The pod holds and shields a racing drone's camera, which hits the ground first in most crashes.

Datum: midway between the two front posts, on the plate they stand on; x forward.
- Posts: 5 mm in diameter, 23 mm high, at y = ±11.2. A top plate closes them afterwards. Its front edge lies at x = 2.9 out to y = ±5.2, then runs forward to x = 6 at y = ±7.6. With the foot of a fin on it, of the same outline there, it fills z = 23 to 28.
- Camera: 14 mm wide, with M2 side holes on a pivot at x = 6.3, z = 15.5. The lens rim is 12.8 mm across and 13.2 mm from the pivot; the domed glass reaches 13.9 mm. The body is 14 mm high and runs from 7 mm behind the pivot to 2 mm ahead of it.
- A circuit board, 12 mm wide, reaches x = 4.3 at z = 3 to 5.
- Propellers turn about (42.5, ±67.2) with a radius of 64.1 mm. Keep 2 mm clear at rest.

The pilot tilts the camera by hand, 45 to 52 degrees up, and it must stay put. The boards behind need air. 3,000 a year.

A rigid shell would crack or pass the blow to the camera, so I mould the pod in TPU. Its softness does two more jobs. The 4.8 mm sleeves grip the 5 mm posts, and the cheeks, about 1.7 mm thick, are squeezed onto the camera by its two M2 screws. That friction holds the angle.

The chin's lip juts out beyond the lens and a hood covers it from above. Between them an oblong mouth stops the lens at 43 and 55 degrees, a little beyond the range asked.

Measured along the lens's axis, lip and hood reach 14.7 mm from the pivot, 0.8 mm beyond the glass at 13.9 mm. The front motors keep off a wall, but an upright pole can come in between them. A lip of 13.2 mm and a hood of 12.5 mm, about level with the lens's rim, would let it strike the glass before the pod. A hard blow can still press the TPU back by 0.8 mm, but the pod takes the first of it. The chin's ridge leans out with the lip, or the mouth would cut through the lip's edge.

The flanks slope inward toward the lip and stay 2.1 mm from the blade tips. Chin and flanks are 1.4 mm thick, with a vent through each flank. The hollow is open to the rear for the board, and drafted 0.6 degrees along the lens's middle angle, so one slide forms it.

CAD program (CadQuery, mm):

```python
"""Camera pod. The origin is the drone's: the brief's datum lies at x = 24.7, z = 11."""

from math import cos, radians, sin, tan
import cadquery as cq

PAD_T, PLATE_T, ARM_T, BAY = 2, 2, 5, 23
Z_BOTTOM = PAD_T
Z_ARM = Z_BOTTOM + PLATE_T
Z_MIDDLE = Z_ARM + ARM_T
Z_BAY = Z_MIDDLE + PLATE_T
Z_TOP = Z_BAY + BAY
POST_X = 24.7
POST_Y = 11.2
POST_D = 5
GRIP = 0.2  # soft sleeves are so much tighter than what they are pushed on
PIVOT_X = 31
PIVOT_Z = 26.5
TILT_RANGE = 43, 55  # from the lip to the hood
CAMERA_W = 14
CAMERA_FRONT = 2
LENS_D = 12.8
LENS_TO = 13.2
LENS_EDGE = 0.3
CHEEK, SLEEVE_D, POD_WALL, DRAFT = 8.7, 8.4, 1.4, 0.6
POD_KEEL = [(36.8, Z_BAY), (42.3, 20.3), (47.1, 32)]  # the chin's ridge, x and z: its lip juts out beyond the lens, and stays clear of the mouth
POD_JAW = [(34.1, CHEEK, Z_BAY), (40, 6.3, 19.6)]  # the outer corners of its two facets
POD_FLANK = [(35.9, CHEEK), (45.3, 4.3)]  # x and y: the upright facet between cheek and lip
POD_BROW = [(48.4, 30.9), (46, 32.9), (41.3, 29.7), (35.6, 33.5), (37.8, 40), (32.5, 44.7)]  # x and z: lip, notch and hood from the side. Lip and hood end 0.8 mm beyond the glass
POD_WEB = [(28.7, 12.3), (29.2, CHEEK - 0.1)]  # blends each sleeve into its cheek
HOOD_TILT, HOOD_R, HOOD_RISE, HOOD_BACK, MOUTH_W, ROOM_FRONT = sum(TILT_RANGE) / 2, 8.15, 0.7, 27.9, 13.2, 3.1
POD_WINDOW = [(15.5, 12), (12.4, 14.8), (12.4, 29.2), (15.5, 32.6)]  # y and z of the cut that bares each post
POD_GILL = [(36.3, 25.9), (39, 23.5), (36.3, 17.4)]  # a vent through each flank


def flipped(points, a=1, b=1):
    """The same run of points, mirrored and walked backward."""
    return [(a * x, b * y) for x, y in reversed(points)]


def both_sides(half):
    return half + flipped([p for p in half if p[1]], b=-1)


def lens_plane(tilt):
    """At the camera's pivot, with z along a lens that looks up by tilt."""
    return cq.Plane((PIVOT_X, 0, PIVOT_Z), (0, 1, 0), (cos(radians(tilt)), 0, sin(radians(tilt))))


def chin_facets(inset=0.0):
    """The planes of the chin and the flanks, on both sides, facing outward."""
    foot, knee, lip = [cq.Vector(x, 0, z) for x, z in POD_KEEL]
    low, high = [cq.Vector(*p) for p in POD_JAW]
    back, front = [cq.Vector(x, y, 0) for x, y in POD_FLANK]
    planes = []
    for a, b, c in ((foot, low, knee), (knee, high, lip), (front, back, front + cq.Vector(0, 0, 1))):
        normal = (b - a).cross(c - a).normalized()
        origin = a - normal * inset
        planes += [cq.Plane((origin.x, s * origin.y, origin.z), normal=(normal.x, s * normal.y, normal.z)) for s in (1, -1)]
    return planes


def trimmed(body, facets):
    """The body without what lies outside the facets."""
    for facet in facets:
        body = body.cut(cq.Workplane(facet).rect(200, 200).extrude(100))
    return body


def on_lens(along, up, tilt=HOOD_TILT):
    """x and z of a point so far along the lens's axis, and so far above it."""
    point = lens_plane(tilt).toWorldCoords((0, up, along))
    return point.x, point.z


def pod_room():
    """What the camera swings in, and the hollow of the chin: open to the rear and below, and drafted along the hood's axis.
    At the lowest tilt the camera's front lies on two shoulders under the hood"""
    lean, reach, low = tan(radians(DRAFT)), 40, TILT_RANGE[0]
    shoulder = [on_lens(CAMERA_FRONT, 1, low), (HOOD_BACK, PIVOT_Z + (CAMERA_FRONT + (PIVOT_X - HOOD_BACK) * cos(radians(low))) / sin(radians(low)))]
    rear_w, front_w = [CAMERA_W + 2 * lean * (CAMERA_FRONT - along) for along in (-reach, LENS_TO + 1)]
    side = (
        cq.Workplane("XZ")
        .polyline([(10, Z_BAY - 5), (50, Z_BAY - 5), on_lens(LENS_TO + 3, -3.3), on_lens(ROOM_FRONT, -3), *shoulder, (HOOD_BACK, Z_TOP), (10, Z_TOP)])
        .close()
        .extrude(CHEEK, both=True)
    )
    room = (
        cq.Workplane(lens_plane(HOOD_TILT))
        .workplane(offset=-reach)
        .rect(rear_w, 2 * reach)
        .workplane(offset=reach + LENS_TO + 1)
        .rect(front_w, 2 * reach)
        .loft()
        .intersect(side)
    )
    return trimmed(room, chin_facets(POD_WALL))


def pod_mouth():
    """The lens's way out: an oblong, whose ends stop the lens's rim at the lowest and the highest tilt."""
    swing, rim = radians(TILT_RANGE[1] - HOOD_TILT), LENS_TO - LENS_EDGE
    height, stop = 2 * (LENS_D / 2 * cos(swing) + rim * sin(swing)), rim * cos(swing) - LENS_D / 2 * sin(swing)
    inner, outer = [2 * tan(radians(DRAFT)) * (stop - along) for along in (0, LENS_TO + 2)]
    return (
        cq.Workplane(lens_plane(HOOD_TILT))
        .slot2D(height + inner, MOUTH_W + inner, 90)
        .workplane(offset=LENS_TO + 2)
        .slot2D(height + outer, MOUTH_W + outer, 90)
        .loft()
    )


def pod_skin():
    outline = cq.Wire.makePolygon(
        [cq.Vector(x, 0, z) for x, z in [*POD_BROW, (HOOD_BACK, POD_BROW[-1][1]), (HOOD_BACK, Z_BAY - 1), (POD_BROW[0][0], Z_BAY - 1)]],
        close=True,
    )
    brow = [cq.Solid.makeLoft([outline, outline.translate(cq.Vector(0, s * (CHEEK + 1), -0.25))], True) for s in (1, -1)]  # it falls to both sides, for draft
    hood = cq.Workplane(lens_plane(HOOD_TILT)).center(0, HOOD_RISE).circle(HOOD_R).extrude(LENS_TO + 2)
    pod = (
        cq.Workplane("XY", origin=(0, 0, Z_BAY))
        .polyline(both_sides([(POD_BROW[0][0], CHEEK), (POST_X, CHEEK)]))
        .close()
        .extrude(BAY)
        .union(hood)
        .intersect(cq.Workplane(obj=brow[0]).union(cq.Workplane(obj=brow[1])))
    )
    pod = trimmed(pod, chin_facets())

    web = (
        cq.Workplane("XY", origin=(0, 0, Z_BAY))
        .polyline([(POST_X, POST_Y), (POST_X, CHEEK - 3), (POD_WEB[1][0], CHEEK - 3), *POD_WEB[::-1]])
        .close()
        .extrude(BAY)
    )
    sleeve = cq.Workplane("XY", origin=(POST_X, POST_Y, Z_BAY)).circle(SLEEVE_D / 2).extrude(BAY).union(web)
    pod = pod.union(sleeve).union(sleeve.mirror("XZ"))

    for s in (1, -1):
        pod = pod.cut(cq.Workplane("YZ").polyline(flipped(POD_WINDOW, a=s)).close().extrude(PIVOT_X))
    return pod.cut(cq.Workplane("XZ").polyline(POD_GILL).close().extrude(CHEEK + 1, both=True))


posts = cq.Workplane("XY").pushPoints([(POST_X, POST_Y), (POST_X, -POST_Y)]).circle((POST_D - GRIP) / 2).extrude(2 * Z_TOP)
pivot = cq.Workplane("XZ", origin=(PIVOT_X, 0, PIVOT_Z)).circle(2.1 / 2).extrude(2 * CHEEK, both=True)

result = pod_skin().cut(pod_room()).cut(pod_mouth()).cut(posts).cut(pivot)
```
